This piece holds one rotor drive in a quadcopter's arm. Datum: rotor axis at the arm's seam; u outward, t across, h up, in mm.

- Spindle: two 3 x 6 x 2 ball bearings, the lower one's underside at h 1, the upper one's top at h 35.3.
- Motor: axis at u -16.2, face at h 2.2; can 15.5 round with flats 12 apart in u; centring boss 6 across, 1.2 long; M1.6 threads at t ±5. Gear centres must hold.
- Pod: 1.7 screws run up at (20.5, 0) and (-14, ±16.3), from towers ending at h 1 into bosses 3.7 across that start at h 10.5.
- Arm: at u -45 a tower with a screw from below, and at u -39.5 a 1.8 peg, both with seats at h 1; at u -56 a boss 3.7 across.

Lift is 1.8 N, torque 33 mN m, speed up to 90 turns a second. The motor gets hot; the air may be damp. Yearly need: 240,000.

The gear centres and the spindle's stiffness matter most, so motor and bearings share one moulding in PP-GF30. It is stiff, bears the motor's heat and takes up no water.

A 1.2 mm plate matches the motor's boss, which sits in a 6.06 mm hole and sets the 16.2 mm centres. A low wall round the can's flats turns the motor to its screws.

The bearing tube is 7.8 mm across at the top. Its seats are 5.94 mm, a 0.06 mm press, and the bore between them narrows to the middle, so two mould pins can draw out and leave shoulders. Three ribs brace the tube, from h 14 down to the pillars round the pod's screws.

The outer pillar ends in a cup that centres on the pod's boss. A tongue runs inward over the arm's peg and ends in a fork on the last boss, which aims the drive.

CAD program (CadQuery, mm):

```python
"""Motor carrier."""

import math
import cadquery as cq

ROTOR_R = 186
WALL = 1
CORE_DRAFT = 0.7                # degrees, bosses and ribs
PILOT_D, PILOT_DEPTH, CLEAR_D = 1.35, 6, 2
BOSS_D = 3.7
TOWER_D = 5.7
RIB = 0.9
PEG_D = 1.8
POD_SCREWS = [(20.5, 0), (-14, 16.3), (-14, -16.3)]                   # u, t
POD_BOSS_H = 10.5
MODULE = 0.4
PINION_TEETH = 10
GEAR_TEETH = 71
MOTOR_U = -MODULE * (PINION_TEETH + GEAR_TEETH) / 2
MOTOR_D = 15.5
MOTOR_FLATS = 12
MOTOR_BOSS_D = 6
MOTOR_SCREWS = (5, -5)
DECK_H, DECK = 1, 1.2                                               # the carrier's plate
MOTOR_H, MOTOR_SOCKET_H = DECK_H + DECK, 2.5
TONGUE_SCREW_R, TONGUE_PEG_R, TONGUE_W, LOCATE = 141, 146.5, 6.4, 0.1          # play on the pilots
BEARING_D = 6
BEARING_W = 2
TUBE_D, TUBE_BORE, TUBE_TOP = 7.8, 5.3, 35.3
TUBE_RIB_H = (5, 14)                                                # at the pillars and at the tube
PRESS = 0.06
SMALL_SCREW_D = 1.6
COVER_SCREW_R = 130


def slope(degrees):
    return math.tan(math.radians(degrees))


def stack(*levels):
    """A faceted solid through outlines (h, [(x, y), ...])."""
    rings = [cq.Wire.makePolygon([(x, y, h) for x, y in outline], close=True) for h, outline in levels]
    return cq.Solid.makeLoft(rings, True)


def post(at, start, end, d, draft=CORE_DRAFT):
    """A round post, d across at the height start, that widens by its draft toward the height end."""
    height = abs(end - start)
    return cq.Solid.makeCone(d / 2, d / 2 + height * slope(draft), height,
                             cq.Vector(*at, start), cq.Vector(0, 0, end - start))


def web(a, b, start, end, thick=RIB, draft=CORE_DRAFT):
    """A straight rib along u from a to b, thick at the height start, that thickens by its draft toward the height end."""
    levels = []
    for h in (start, end):
        more = abs(h - start) * slope(draft)
        half = thick / 2 + more
        levels.append((h, [(a - more, -half), (b + more, -half), (b + more, half), (a - more, half)]))
    return stack(*levels)


def pilot(at, mouth, depth=PILOT_DEPTH):
    """The cored hole of a thread-forming screw, with its lead-in."""
    outline = [(0, 0), (PILOT_D / 2 + 0.25, 0), (PILOT_D / 2, 0.3), (PILOT_D / 2, depth), (0, depth)]
    return cq.Workplane("XZ", origin=(*at, mouth)).polyline(outline).close().revolve(360, (0, 0, 0), (0, 1, 0))


def on_arm(angle, r, t=0.0):
    """x, y of a place r out from the rotor axis in the direction angle, and t across it."""
    x, y = math.cos(math.radians(angle)), math.sin(math.radians(angle))
    return r * x - t * y, r * y + t * x


def motor_outline(h, more):
    """The section of the motor's can at the height h, larger by more."""
    r, x = MOTOR_D / 2 + more, MOTOR_FLATS / 2 + more
    y = math.sqrt(r**2 - x**2)
    return (
        cq.Workplane("XY", origin=(MOTOR_U, 0, h))
        .moveTo(x, -y)
        .lineTo(x, y)
        .threePointArc((0, r), (-x, y))
        .lineTo(-x, -y)
        .threePointArc((0, -r), (x, -y))
        .close()
    )


def carrier_bore():
    """Both bearing seats and the bore between them."""
    seat, low, high = (BEARING_D - PRESS) / 2, DECK_H + BEARING_W, TUBE_TOP - BEARING_W
    outline = [(0, DECK_H), (seat + 0.3, DECK_H), (seat, DECK_H + 0.3), (seat, low), (TUBE_BORE / 2 + 0.05, low),
               (TUBE_BORE / 2 - 0.15, (low + high) / 2), (TUBE_BORE / 2 + 0.05, high), (seat, high),
               (seat, TUBE_TOP - 0.3), (seat + 0.3, TUBE_TOP), (0, TUBE_TOP)]
    return cq.Workplane("XZ").polyline(outline).close().revolve(360, (0, 0, 0), (0, 1, 0))


tongue_screw, tongue_peg, tongue_end = ((r - ROTOR_R, 0) for r in (TONGUE_SCREW_R, TONGUE_PEG_R, COVER_SCREW_R))

carrier = (
    cq.Workplane("XY", origin=(0, 0, DECK_H))
    .circle(TUBE_D / 2 + 1.5)
    .extrude(DECK)
    .pushPoints([(POD_SCREWS[0][0] / 2, 0)])
    .slot2D(POD_SCREWS[0][0] + TOWER_D - 1.5, TOWER_D - 1.5)
    .extrude(DECK)
    .pushPoints([(POD_SCREWS[1][0], 0)])
    .slot2D(2 * POD_SCREWS[1][1] + TOWER_D - 0.5, TOWER_D - 0.5, 90)
    .extrude(DECK)
    .pushPoints([(tongue_end[0] / 2, 0)])
    .slot2D(abs(tongue_end[0]) + TONGUE_W, TONGUE_W)
    .extrude(DECK)
    .union(motor_outline(DECK_H, WALL + 0.3).extrude(DECK))
    .union(motor_outline(MOTOR_H, WALL + 0.2).extrude(MOTOR_SOCKET_H, taper=CORE_DRAFT))
    .union(post((0, 0), TUBE_TOP, MOTOR_H, TUBE_D, 0.5))
    .union(post(tongue_screw, DECK_H + PILOT_DEPTH + 1, MOTOR_H, BOSS_D))
)

# Pillars under the pod's bosses; the outer one has a cup that centres the drive on its boss
for at in POD_SCREWS[1:]:
    carrier = carrier.union(post(at, POD_BOSS_H, DECK_H, BOSS_D + 0.3))
carrier = carrier.union(post(POD_SCREWS[0], POD_BOSS_H + 1.5, DECK_H, BOSS_D + 2))

# Three ribs brace the tube against the pillars, and a fourth, interrupted by the motor's seat, runs on to the tongue
for u, t in POD_SCREWS:
    reach = math.hypot(u, t) - 1.5
    angle = math.degrees(math.atan2(t, u))
    carrier = carrier.union(stack(*(
        (h, [on_arm(angle, r, side) for r, side in ((3, half), (end, half), (end, -half), (3, -half))])
        for h, end, half in ((DECK_H, reach, 0.6), (TUBE_RIB_H[0], reach - 0.1, 0.55), (TUBE_RIB_H[1], 4.4, 0.45))
    )))
carrier = carrier.union(web(tongue_peg[0] + 2.5, -3.5, MOTOR_H + MOTOR_SOCKET_H - 0.3, MOTOR_H))

# The motor's boss sets the centre distance, and the seat's flats turn it to its screws
carrier = (
    carrier.cut(motor_outline(MOTOR_H, 0.15).extrude(MOTOR_SOCKET_H, taper=-5))
    .cut(carrier_bore())
    .cut(pilot(tongue_screw, DECK_H))
)
for at in POD_SCREWS:
    carrier = carrier.cut(post(at, DECK_H, POD_BOSS_H, CLEAR_D))
carrier = (
    carrier.cut(post(POD_SCREWS[0], POD_BOSS_H, POD_BOSS_H + 1.5, BOSS_D + LOCATE))
    .cut(post(POD_SCREWS[0], POD_BOSS_H + 0.8, POD_BOSS_H + 1.6, BOSS_D, 35))
    .pushPoints([tongue_peg])
    .circle((PEG_D + LOCATE) / 2)
    .cutBlind(DECK)
    .pushPoints([(tongue_end[0] - 2, 0)])     # a fork on the arm's boss at u -56 aims the tongue
    .slot2D(4.4 + BOSS_D + 1.5 * LOCATE, BOSS_D + 1.5 * LOCATE)
    .cutBlind(DECK)
    .pushPoints([(tongue_end[0] - 4, 0)])
    .rect(5, 2 * TONGUE_W)
    .cutBlind(DECK)
    .pushPoints([(MOTOR_U, 0)])
    .circle(MOTOR_BOSS_D / 2 + 0.03)
    .cutBlind(DECK)
    .pushPoints([(MOTOR_U, t) for t in MOTOR_SCREWS])
    .circle(SMALL_SCREW_D / 2 + 0.1)
    .cutBlind(DECK)
)

result = carrier
```
